On a palletizing robot, a crank at the shoulder pulls a link rod that tips the forearm. The crank also serves as part of the forearm's counterbalance.

Datum: the shoulder axis and the arm's mid-plane.

- A reducer's output face lies 120 mm left: 280 mm register, twelve M16 on a 230 mm circle, 11 kN m peak.
- A ball bearing of 100 mm bore sits between 16 and 40 mm right. Its ring is set in 0.1 mm of retaining compound.
- The rod's pin lies 630 mm behind the axis. It is 50 mm thick, and its flange seats 90 mm left with four M8 on a 76 mm circle. The rod needs 35 mm either side of the mid-plane, and pulls or pushes up to 43 kN.
- A separate counterweight of about 100 kg joins on the mid-plane, behind and above the pin.
- The reducer's grease comes out of its output face on a 160 mm circle, and needs a way to an M16 drain plug.
- A buffer 80 mm across, on an M12 stud, stands on the crank's top 642 mm behind the axis, 219 mm above it and 100 mm left. It meets the lower arm's back.
- With the crank level, a 10 mm gauge pin comes through the left cheek and enters the crank 212 mm behind the axis.
- The crank's own mass must give at least 0.75 kN m about the axis when level.
- Room on the left: 138 mm near the shoulder, 230 mm beyond the cheeks.
- 400 a year.

This lever wants mass at its far end and little elsewhere. One ductile-iron sand casting gives both: a hollow hub and beam, and a heavy lobe round the pin.

The twelve screws share 11 kN m / 0.115 m = 96 kN, so each must hold 8 kN by friction. The hub stays 128 mm from the mid-plane, inside the cheek. The beam is a cored box with walls of 10 to 18 mm.

Past the cheek the lobe widens to 200 mm. It has 58 mm of iron on either side of a flat cored room, and the core comes out through the rod's slot. I estimate 179 kg centred about 0.49 m back, which gives 0.86 kN m.

The pin's bore is 55 mm long. The joint face is milled flat on the mid-plane; three M16 screws hold the counterweight there, and the rod's pin and a dowel place it. The bearing's spigot is cut to 99.8 mm, which leaves room for the compound.

The part in build123d (millimetres):

```python
"""Crank."""

import math
from collections import namedtuple
from functools import cache
from build123d import *

CRANK_LENGTH = 630
DRAFT = 1.2
WIDE_PLAY = 0.2
LEAD_IN = 1  # the chamfer at the mouth of a milled seat or spigot
PROBE_D, END_CAP = 32, (40, 7)  # a bore on a joint's axis, cut with the first side's seat, for the probe and the setting gauge, and the cap that shuts it
GAUGE = 10  # a gauge pin or key of this size goes across each axis at its zero, to master the encoder
Metric = namedtuple("Metric", "pitch clear head key sink")
METRIC = {4: Metric(0.7, 4.5, 7, 3, 8), 6: Metric(1, 6.6, 10, 5, 11), 8: Metric(1.25, 9, 13, 6, 15), 10: Metric(1.5, 11, 16, 8, 18),
          12: Metric(1.75, 13.5, 18, 10, 20), 16: Metric(2, 17.5, 24, 14, 26), 20: Metric(2.5, 22, 30, 17, 33)}
TAP_DRILL = {4: 3.3, 6: 5, 8: 6.8, 10: 8.5, 12: 10.2, 16: 14, 20: 17.5}
Ring = namedtuple("Ring", "circle count m")
SHOULDER_CARRIER_RING = Ring(230, 12, 16)
ROD_PIN_RING = Ring(76, 4, 8)
SHOULDER_WAYS = 160
CHANNEL = (12, 3)
SHOULDER_DRAIN_Y = 100
SHOULDER_DRAIN_DIP = 30
OUTPUT_Y = 120
SHOULDER_CARRIER_D = 280
FOOT_R, FOOT_IN, HUB_R, CRANK_OUT = 200, -16, 162, 128
GAUGE_R = 212
WEIGHT_WIDE = 200
ROD_SLOT = 35
ROD_PIN_Y = 90
WEIGHT_SCREWS, WEIGHT_DOWELS = ((-612, -97), (-700, -88), (-790, -8)), ((-748, -45),)  # the link pin pilots the counterweight, and the dowel clocks it
CRANK_BEARING = (100, 150, 24)
X, Y, Z = Vector(1, 0, 0), Vector(0, 1, 0), Vector(0, 0, 1)


def polar(radius, angle):
    return radius * math.cos(math.radians(angle)), radius * math.sin(math.radians(angle))


def spots(ring, first=None):
    """The places of a screw ring; it straddles the x axis unless the first angle is given."""
    first = 180 / ring.count if first is None else first
    return [polar(ring.circle / 2, first + 360 * k / ring.count) for k in range(ring.count)]


def on_y(y, places, centre=(0, 0)):
    return [(centre[0] + u, y, centre[1] + v) for u, v in places]


def outline(corners):
    """A face with straight sides through corners (u, v) or (u, v, radius)."""
    ends, edges = [], []
    for before, here, after in zip(corners[-1:] + corners[:-1], corners, corners[1:] + corners[:1]):
        tip, radius = Vector(*here[:2]), here[2] if len(here) > 2 else 0
        a, b = (Vector(*before[:2]) - tip).normalized(), (Vector(*after[:2]) - tip).normalized()
        half = math.radians(a.get_angle(b)) / 2
        ends.append((tip + a * radius / math.tan(half), tip + b * radius / math.tan(half)))
        edges.append([Edge.make_three_point_arc(ends[-1][0], tip + (a + b).normalized() * radius * (1 / math.sin(half) - 1), ends[-1][1])] if radius else [])
    return Face(Wire([edge for arc, a, b in zip(edges, ends, ends[1:] + ends[:1]) for edge in (*arc, Edge.make_line(a[1], b[0]))]))


def oblong(u0, u1, v0, v1, radius=0):
    return [(u0, v0, radius), (u1, v0, radius), (u1, v1, radius), (u0, v1, radius)]


def inset(corners, by):
    """Anticlockwise corners, moved inward."""
    moved = []
    for before, here, after in zip(corners[-1:] + corners[:-1], corners, corners[1:] + corners[:1]):
        tip = Vector(*here[:2])
        a, b = Z.cross(tip - Vector(*before[:2])).normalized(), Z.cross(Vector(*after[:2]) - tip).normalized()
        tip += (a + b) * by / (1 + a.dot(b))
        moved.append((tip.X, tip.Y, max(here[2] - math.copysign(by, a.cross(b).Z), 8)))
    return moved


def prism(corners, low, high, plane=Plane.XY):
    with BuildPart() as body:
        extrude(plane.offset(low) * outline(corners), high - low, dir=plane.z_dir)
    return body.part


def slab(corners, low, high, edge=0, plane=Plane.XY):
    """An outline drawn from low to high with draft away from the parting plane; its far edges are rounded."""
    start = min(max(0, low), high)
    with BuildPart() as body:
        for end in {low, high} - {start}:
            way = plane.z_dir * math.copysign(1, end - start)
            face = plane.offset(start) * outline(corners)
            half = extrude(face if face.normal_at().dot(way) > 0 else plane.offset(start) * outline(corners[::-1]), abs(end - start), taper=DRAFT, mode=Mode.PRIVATE)
            add(half.fillet(edge, half.faces().sort_by(Axis((0, 0, 0), way))[-1].edges()) if 0 < edge < abs(end - start) else half)
    return body.part


def spun(corners, at=(0, 0, 0), axis=Z):
    """A body of revolution from corners (radius, height) or (radius, height, rounding)."""
    with BuildPart() as body:
        out = Z if abs(axis.X) > 0.99 else across(axis)
        revolve(Plane(at, out, out.cross(axis)) * outline(corners), Axis(at, axis))
    return body.part


def boss(at, axis, d, high, edge=0):
    """A round boss with draft."""
    return spun([(0, 0), (d / 2, 0), (d / 2 - high * math.tan(math.radians(DRAFT)), high, edge), (0, high)], at, axis)


def rod(at, axis, d, long):
    return Solid.make_cylinder(d / 2, long, Plane(at, z_dir=axis))


Facing = namedtuple("Facing", "at up d inner high", defaults=(0, 8))  # an open round face
Flat = namedtuple("Flat", "at up long wide high corner", defaults=(8, 10))  # an open oblong face, long across the first of x, y that lies in it
Seat = namedtuple("Seat", "at up d high cored fit mouth", defaults=(0, True, 0))  # a round pocket; cored: the hole that the blank has in its floor; mouth: the height of its lead-in
Spigot = namedtuple("Spigot", "at up d outer high mouth")  # a round register and the face about it
Gland = namedtuple("Gland", "at up d wide deep")  # a round groove in a face, outside the diameter
Holes = namedtuple("Holes", "places up d deep kind", defaults=("drill",))  # drill (through), blind, sink (flat floor), ream, tap, tap through
Undercut = namedtuple("Undercut", "places up d wide bore")  # cut through a bore with a disc cutter: a circlip's groove, or a spot face on the far side
Keyway = namedtuple("Keyway", "at up along wide long deep")
Groove = namedtuple("Groove", "at up corners wide deep")  # a closed groove in a top face, inside the corners


def across(up):
    """The direction in a face that counts as its length."""
    return Y if abs(up.X) > 0.99 else (X - up * up.X).normalized()


def drilled_depth(holes):
    """How deep the full diameter of the drill goes before a tap or reamer."""
    return holes.deep + {"tap": 2 * METRIC[holes.d].pitch if holes.d in METRIC else 0, "ream": 2}.get(holes.kind, 0)


def cutters(cuts):
    """The solids that the features take away."""
    for cut in cuts:
        if getattr(cut, "mouth", 0):
            r, out = cut.d / 2, 1 if isinstance(cut, Seat) else -1
            yield spun([(r - out, cut.mouth - LEAD_IN - 1), (r + out * (LEAD_IN + 2.5), cut.mouth + 2.5), (r - out, cut.mouth + 2.5)], cut.at, cut.up)
        if isinstance(cut, Holes):
            r, over = cut.d / 2, 6 if cut.kind in ("sink", "drill") else 0.5
            shape = [(0, over), (r, over), (r, -cut.deep), (0, -cut.deep - 0.6 * r * (cut.kind == "blind"))]
            if cut.kind in ("tap", "ream"):
                core, deep = TAP_DRILL[cut.d] / 2 if cut.kind == "tap" else r - 0.15, drilled_depth(cut)
                shape[-1:] = [(core, -cut.deep), (core, -deep), (0, -deep - core * math.tan(math.radians(20)))]
            yield from (spun(shape, place, cut.up) for place in cut.places)
        elif isinstance(cut, Undercut):
            yield from (rod(place, -cut.up, cut.d, cut.wide) for place in cut.places)
        elif isinstance(cut, Flat):
            yield prism(oblong(-cut.long / 2, cut.long / 2, -cut.wide / 2, cut.wide / 2, cut.corner), 0, cut.high, Plane(cut.at, across(cut.up), cut.up))
        elif isinstance(cut, Spigot):
            yield spun(oblong(cut.d / 2, cut.outer / 2, 0, cut.high), cut.at, cut.up)
        elif isinstance(cut, Gland):
            yield spun(oblong(cut.d / 2, cut.d / 2 + cut.wide, -cut.deep, 1), cut.at, cut.up)
        elif isinstance(cut, Groove):
            outer, inner = (prism(inset(cut.corners, by), cut.at[2] - cut.deep, cut.at[2]) for by in (0, cut.wide))
            yield outer - inner
        elif isinstance(cut, Keyway):
            with BuildPart() as slot:
                with BuildSketch(Plane(cut.at, cut.along, cut.up)):
                    SlotOverall(cut.long, cut.wide)
                extrude(amount=-cut.deep)
            yield slot.part
        elif cut.high:
            yield rod(cut.at, cut.up, cut.d, cut.high)


def tapped(places, up, m, deep):
    return Holes(places, up, m, deep, "tap")


def cleared(places, up, m, deep):
    return Holes(places, up, METRIC[m].clear, deep)


def sunk(places, up, m, deep):
    return Holes(places, up, METRIC[m].sink, deep, "sink")


def lead_in(at, up, d):
    """At the far end of a bore that is cut from the other side."""
    return Seat(tuple(Vector(at) - up * LEAD_IN), up, d, 0, d, False, LEAD_IN)


def gauge_hole(place, up, deep):
    return Holes([place], up, GAUGE, deep, "ream")


def probe_bore(at, up, wall):
    """Through the floor of a carrier's seat, with a step for its cap."""
    step = END_CAP[1] + 1
    return [Seat(tuple(Vector(at) - up * step), up, END_CAP[0], step + 1, mouth=step), Seat(tuple(Vector(at) - up * (wall + 1)), up, PROBE_D, wall + 2 - step)]


def channel(at, up, circle, out, deep):
    """A ring channel under a carrier's grease ways, and the hole that leads from it to the drain."""
    return [Gland(at, up, circle - CHANNEL[0], *CHANNEL), Holes([tuple(Vector(at) + out * circle / 2)], up, CHANNEL[0] - 2, deep)]


def drain(centre, out, radius, circle, m):
    """The plug's thread, and the passage from it to the channel."""
    mouth = [tuple(Vector(centre) + out * radius)]
    return [tapped(mouth, out, m, m + 5), Holes(mouth, out, TAP_DRILL[m], radius - circle / 2 + 3, "blind")]


DRAIN_OUT = X.rotate(Axis.Y, SHOULDER_DRAIN_DIP)
ARM_DRAIN, CRANK_DRAIN = (drain((0, side * SHOULDER_DRAIN_Y, 0), DRAIN_OUT, radius, SHOULDER_WAYS, 16) for side, radius in ((-1, FOOT_R), (1, HUB_R - 2)))
ROD_PIN = (-CRANK_LENGTH, 0)
CRANK_SIDE = [(-640, -196, 30), (-190, -190, 300), (20, -150, 30), (20, 26, 30), (-640, 30, 30)]
LOBE_SIDE = [(-660, -212, 50), (-500, -202, 40), (-455, 100, 40), (-590, 205, 40), (-795, 275, 40), (-900, 160, 40), (-850, -50, 50)]
WEIGHT_SIDE = [(-715, -125, 40), (-592, -125, 40), (-455, 100, 40), (-590, 205, 40), (-795, 275, 40), (-900, 160, 40), (-871, 40, 50)]
ROD_SWEEP = [(-CRANK_LENGTH, -70, 62), (-CRANK_LENGTH + 66, -30, 30), (-CRANK_LENGTH + 90, 0, 30), (-330, 100, 10), (-330, 330, 10),
             (-960, 330, 10), (-960, 78, 10), (-CRANK_LENGTH - 90, -4, 30), (-CRANK_LENGTH - 66, -30, 30)]
WEIGHT_WALL, WEIGHT_RIM = 58, 32
LOBE_RIB, LOBE_RIB_D = (-730, -112), 96  # a round rib across the lobe's back
CORE_WINDOWS, CORE_WINDOW_Y = (-390, -270), 62  # in the top of the beam, for the prints of its core


def weight_block(corners, side):
    """A block with a broad chamfer round its outer face."""
    with BuildPart() as block:
        loft([Plane.XZ.offset(-side * y) * outline(inset(corners, by)) for y, by in ((-3, 0), (WEIGHT_WIDE - 45, 5), (WEIGHT_WIDE, 30))], ruled=True)
    return block.part


def rod_slot():
    return prism(ROD_SWEEP, -ROD_SLOT, ROD_SLOT, Plane.XZ)


def weight_room(corners, side, post_d, post_at):
    """Each half is as near to solid as the foundry's thickest wall allows; its core comes out through the rod's slot."""
    pocket = prism(inset(corners, WEIGHT_RIM), *sorted((side * (WEIGHT_WALL - WEIGHT_WIDE), side * 40)), Plane.XZ)
    pocket -= prism(inset(ROD_SWEEP, -18), -ROD_SLOT - WEIGHT_WALL, ROD_SLOT + WEIGHT_WALL, Plane.XZ)
    pocket -= [rod((x, -250, z), Y, d, 500) for d, places in ((post_d, [post_at]), (44, WEIGHT_SCREWS + WEIGHT_DOWELS)) for x, z in places]
    return max(pocket.solids(), key=lambda s: s.volume) + [rod((x, 0, z), Y * side, d, 100) for x, z, d in ((-760, 140, 100), (-600, 120, 64))] + rod_slot()


def fold_buffer(side):
    """Where a buffer stands on the drafted top of the lobe (side 1) or the counterweight (side -1), and which way; it meets the lower arm's back."""
    a, b = (Vector(x, 0, z) for x, z, _ in WEIGHT_SIDE[3:5])
    out, slope, y = Y.cross(b - a).normalized(), 5 / (WEIGHT_WIDE - 42), 100
    return tuple(a + (b - a) / 4 + Y * side * y - out * slope * (y + 3)), (out + Y * side * slope).normalized()


def fold_buffer_hole(side):
    at, up = fold_buffer(side)
    return [tapped([at], up, 12, 20)]


@cache
def crank_body():
    with BuildPart() as body:
        add(slab(CRANK_SIDE, -CRANK_OUT + 3, 0, 18, Plane.XZ.offset(3)))
        add(boss((0, -3, 0), Y, 2 * HUB_R, CRANK_OUT + 3, 6))
        add(spun([(0, 3), (62, 3), (61, 19), (54, 19), (53, 42), (0, 42)], (0, 0, 0), -Y))
        add(weight_block(LOBE_SIDE, 1))
        add(boss(on_y(-3, [LOBE_RIB])[0], Y, LOBE_RIB_D, WEIGHT_WIDE - 2, 20))
    return body.part


@cache
def crank_rooms():
    hub = spun([(66, -30), (146, -30), (144, 80, 14), (94, 80, 10), (84, 104, 10), (50, 104, 10), (50, 20), (66, 4)], (0, 0, 0), Y)
    hub += prism([(-490, -178, 24), (-190, -172, 100), (-62, -150, 10), (-140, -82, 100), (-168, 10, 20), (-460, 12, 24)], 16 - CRANK_OUT, -12, Plane.XZ) + rod((-190, 42, -40), X, 52, 80)
    hub -= rod(DRAIN_OUT * 58 + Y * SHOULDER_DRAIN_Y, DRAIN_OUT, 36, 50)  # the rib that holds the drain
    hub += [rod((x, CORE_WINDOW_Y, -10), Z, 56, 60) for x in CORE_WINDOWS]
    return [weight_room(LOBE_SIDE, 1, 156, ROD_PIN), hub, rod((0, -70, 0), Y, 56, 174), rod((-CRANK_LENGTH, ROD_PIN_Y + 3, 0), Y, 120, 170)]


CRANK_CUTS = [
    Seat((0, OUTPUT_Y, 0), Y, SHOULDER_CARRIER_D, 9, mouth=8),
    *probe_bore((0, OUTPUT_Y, 0), Y, 16),
    *channel((0, OUTPUT_Y, 0), Y, SHOULDER_WAYS, DRAIN_OUT, OUTPUT_Y - SHOULDER_DRAIN_Y),
    Flat((-670, 0, 30), -Y, 480, 510, 4),
    Facing((0, FOOT_IN - CRANK_BEARING[2] + 1, 0), -Y, 112, 56, 4),
    Spigot((0, FOOT_IN, 0), -Y, CRANK_BEARING[0] - WIDE_PLAY, 130, 24, 23),
    Seat((-CRANK_LENGTH, ROD_PIN_Y + 4, 0), -Y, 50, ROD_PIN_Y - ROD_SLOT + 5),
    cleared(on_y(0, WEIGHT_SCREWS), -Y, 16, 172),
    Holes(on_y(0, WEIGHT_DOWELS), -Y, 10, 15, "ream"),
    gauge_hole((-GAUGE_R, CRANK_OUT - 6, 0), Y, 12),
    tapped(on_y(OUTPUT_Y, spots(SHOULDER_CARRIER_RING)), Y, 16, 30),
    Seat((-CRANK_LENGTH, ROD_PIN_Y, 0), Y, 106, 4, 50, False),
    lead_in((-CRANK_LENGTH, ROD_PIN_Y, 0), Y, 50),
    tapped(on_y(ROD_PIN_Y, spots(ROD_PIN_RING), ROD_PIN), Y, 8, 18),
    sunk(on_y(WEIGHT_WIDE, WEIGHT_SCREWS), Y, 16, 30),
]
body = crank_body()
rooms = crank_rooms()
cuts = CRANK_CUTS + fold_buffer_hole(1) + CRANK_DRAIN

with BuildPart() as piece:
    add(body)
    for room in rooms:
        add(room, mode=Mode.SUBTRACT)
    if cuts:
        add(list(cutters(cuts)), mode=Mode.SUBTRACT)

result = piece.part
```
